- Job: join a toy robot's head to its body, turn it from side to side, and let four 0.8 mm leads through.
- Datum: neck axis, height 0 at the top of the body's upper wall.
- Body: two walls with 11.4 mm holes, at -1.7 to 0 and -6.0 to -4.2, split in a plane across the robot. At the split, the front half of the lower wall has a notch 2.3 mm deep, from the hole to 11.3 mm left of the axis, for what must pass on its way to the fork.
- Head: its floor lies at +1.3 to +3.6 with a 13.8 mm hole, split in the same plane.
- Between neck and head goes a greased O-ring 10 x 2, squeezed by about a tenth, so that a child can turn the head by hand. It slips at 75 mN m at most.
- Drive: a fork with a 4.8 mm slot, open at the top, 7.3 to 10.3 mm left of the axis. It rocks 14.5 degrees each way about a cross axis at -24.3; the slot works 12 mm above that axis.
- The head may be pressed down with 110 N.
- 100,000 a year.

Because body and head are both split, the neck can have fixed flanges and simply be trapped. An 11 mm journal runs in the two walls. A 16 mm flange between body and head carries the press: the head bears on it from 13.8 to 16 mm, about 51 mm², so 110 N gives 2.1 MPa. A half flange under the lower wall keeps the neck from being pulled out. Its front half is left off, because the neck enters the body's front half 4 mm too high, its pin in the notch, and is then lowered over the fork.

The O-ring sits on a 10.2 mm seat. In the 13.8 mm hole that leaves 1.8 mm for a 2 mm cord, the tenth asked for. A 15.2 mm top flange holds the head down.

The fork tilts as it rocks, so the driven pin ends in a 4.6 mm ball, 9 mm off the axis. At 75 mN m it feels 8.3 N, and its 3.6 mm stem bends at under 10 MPa.

ABS is moulded with the parting through axis and pin. One slide forms the bore of about 7 mm for the leads.

The part in OpenSCAD (millimetres):

```openscad
/*
Neck. Flanged journal with a groove for the O-ring that carries the head along, and the ball pin that the fork rocks.

The neck's axis is z, and the brief's height 0 lies at z = 140.8 (NECK_RING_TOP). The robot faces -x, and its left side is -y.
*/

$fn = 96;

WALL = 1.7;
PIN_DRAFT = 0.6;
SHOULDER_Z = 116.5;
COLLAR_TOP = 136.6;
NECK_RING_TOP = 140.8;
NECK_D = 11;
NECK_BORE = 7;
HEAD_FLOOR = 142.1;
RING_SEAT = 10.2;
RING_GROOVE = 2.6;
FORK_R = 12;
NECK_PIN_R = 9;
BALL_D = 4.6;

r = NECK_D / 2;
low = COLLAR_TOP - WALL - 0.4;
high = HEAD_FLOOR + RING_GROOVE - 0.05;
ball = SHOULDER_Z + FORK_R;

// The way for the head's leads.
module neck_bore() {
    start = 160;
    end = 131;
    length = start - end;
    d = NECK_BORE + 0.3;
    translate([0, 0, end])
        cylinder(h = length, r1 = d / 2 - length * tan(PIN_DRAFT), r2 = d / 2);
}

module journal() {
    rotate_extrude()
        polygon([
            [0, low - 2.4], [r, low - 2.3],
            [r, NECK_RING_TOP + 0.05], [8, NECK_RING_TOP + 0.12],
            [8, HEAD_FLOOR - 0.1], [RING_SEAT / 2, HEAD_FLOOR - 0.05],
            [RING_SEAT / 2, high], [7.6, high + 0.05],
            [7.6, high + 1.4], [0, high + 1.6]
        ]);
}

// only the rear half of the lower flange
module lower_flange() {
    rotate([0, 0, -90])
        rotate_extrude(angle = 180)
            polygon([
                [r - 1, low - 1.3], [r, low - 2.3],
                [11, low - 2.2], [11, low - 0.2],
                [r, low], [r - 1, low - 1]
            ]);
}

module ball_pin() {
    translate([0, -NECK_PIN_R, ball]) {
        cylinder(h = low - 0.3 - ball, d = BALL_D - 1);
        sphere(d = BALL_D);
    }
}

difference() {
    union() {
        journal();
        lower_flange();
        ball_pin();
    }
    neck_bore();
}
```
